The part closes a joint's motor room toward the gear, carries the motor shaft's front bearing and centres the gear on it. Datum: the housing's shoulder; distances in mm toward the gear.

- **Housing:** bore 110.2 in front of the shoulder; behind it a register 88 H6, 3 deep. The winding, 81 across, begins 1.5 behind.
- **Gear:** fixed brim, 110 across, its face at 4, with an 87 H6 recess down to a diaphragm at 6.5. Twelve M4 screws on a 102 circle pass from gear to housing.
- **Inside the gear:** a fixed, flexing cup of 61.4 bore; the wave generator's hub starts at 27.
- **Bearing:** 42 outside, 11.5–18.5, pushed gearward with 160 N.
- **Shaft seal:** 28 × 35 × 4, 20–24.
- **O-ring:** 91 × 1, against the brim.

Gear torque peaks at 200 N·m. The bearing's and gear's axes must agree within hundredths. 1,200 yearly.

Everything here depends on one axis, so bearing seat, gear pilot and housing pilot belong in one turned piece. 6061-T6 machines quickly and is strong enough: the 4 mm flange is clamped flat between brim and shoulder, and the screws hold 200 / 0.051 = 3.9 kN round their circle.

A bearing level with the flange would leave the wave generator on a long overhang. I put it in a boss that reaches 21 mm into the gear, 18 mm from the generator, centre to centre. The boss is 48 across, which leaves 3 mm of wall round the bearing and 6.7 mm to the cup. A shoulder takes the 160 N, and the seal sits beyond it.

The 87 pilot ends 0.7 mm before the diaphragm. On the other side an 88 ring, 2.5 high and 2 thick, enters the register and passes outside the winding. Both are js6. A groove 0.75 deep in the front face holds the O-ring.

CAD program (OpenSCAD, mm):

```openscad
// Large front plate. The housing's shoulder is at z = -20, and the gear lies toward -z.

$fn = 192;
eps = 0.01;

LEAD_IN = 0.5;  // chamfer on bores, plugs and spigots
EDGE = 0.3;  // the same on small shafts and thin rings
CLEARANCE = 4.5;  // for M4

// O-ring and its groove
O_RING_CORD = 1;
O_RING_WIDE = 1.5;
O_RING_DEEP = 0.75;

// Size 25 hat-type strain wave gear with crossed roller bearing; bore of its O-ring
gear_z = -60;
spline = 10;
race = 23;
brim = 3;
gear = 55;
spline_r = 42.5;
gear_circle = 51;
gear_count = 12;
front_ring = 91;

// Frameless motor, its front plate, bearing (6806) and seal: inner radius, outer radius, width
front = 4;
boss = 24;
boss_length = 21;
stator = 42.5;
bearing = [15, 21, 7];
seal = [14, 17.5, 4];

DIAPHRAGM = 0.5;
GEAR_PILOT_ROOM = 0.7;
REGISTER_OUT = 1.5;
REGISTER_WIDE = 2;
REGISTER_HIGH = 2.5;

// levels along the axis
brim_z = gear_z + spline + race;
front_z = brim_z + brim;
shoulder = front_z + front;
seal_z = front_z - boss_length + 1;
bearing_z = seal_z + seal[2] + 1.5;  // deep in the flexspline, close to the wave generator
bearing_top = bearing_z + bearing[2];

gear_pilot = spline_r + 1;
register = stator + REGISTER_OUT;

function toward(from, to, distance) = from + distance * (to - from) / norm(to - from);
function point(corner) = [corner[0], corner[1]];

// The half section of a round piece, from corners [r, z] or [r, z, chamfer].
module half_section(corners) {
    n = len(corners);
    polygon([
        for (i = [0 : n - 1])
            let (
                corner = corners[i],
                p = point(corner),
                before = point(corners[(i + n - 1) % n]),
                after = point(corners[(i + 1) % n])
            )
            each len(corner) == 3
                ? [toward(p, before, corner[2]), toward(p, after, corner[2])]
                : [p]
    ]);
}

// Groove in a face that looks toward -z.
module o_ring_groove(bore, low) {
    r = (bore + O_RING_CORD) / 2;
    rotate_extrude()
        translate([r - O_RING_WIDE / 2, low - eps])
            square([O_RING_WIDE, O_RING_DEEP + eps]);
}

// Boss, pilot for the gear, flange, ring that enters the housing's register, then the seats of bearing and seal. It is warmed to go over the bearing.
module front_plate() {
    end = front_z - boss_length;
    lip = seal[0] + 0.8;
    bore = bearing[1];
    pilot_z = brim_z + DIAPHRAGM + GEAR_PILOT_ROOM;
    ring_z = shoulder + REGISTER_HIGH;
    ring = register - REGISTER_WIDE;

    rotate_extrude()
        half_section([
            [lip, end],
            [boss, end, 1],
            [boss, pilot_z],
            [gear_pilot, pilot_z, EDGE],
            [gear_pilot, front_z],
            [gear, front_z, EDGE],
            [gear, shoulder, LEAD_IN],
            [register, shoulder],
            [register, ring_z, EDGE],
            [ring, ring_z, EDGE],
            [ring, shoulder],
            [bore + EDGE, shoulder, EDGE],
            [bore + EDGE, bearing_top + 1],
            [bore, bearing_top],
            [bore, bearing_z],
            [seal[1], bearing_z, EDGE],
            [seal[1], seal_z],
            [lip, seal_z]
        ]);
}

difference() {
    front_plate();
    o_ring_groove(front_ring, front_z);
    for (k = [0 : gear_count - 1])
        rotate([0, 0, 360 * (k + 0.5) / gear_count])
            translate([gear_circle, 0, front_z - 1])
                cylinder(d = CLEARANCE, h = front + 2);
}
```
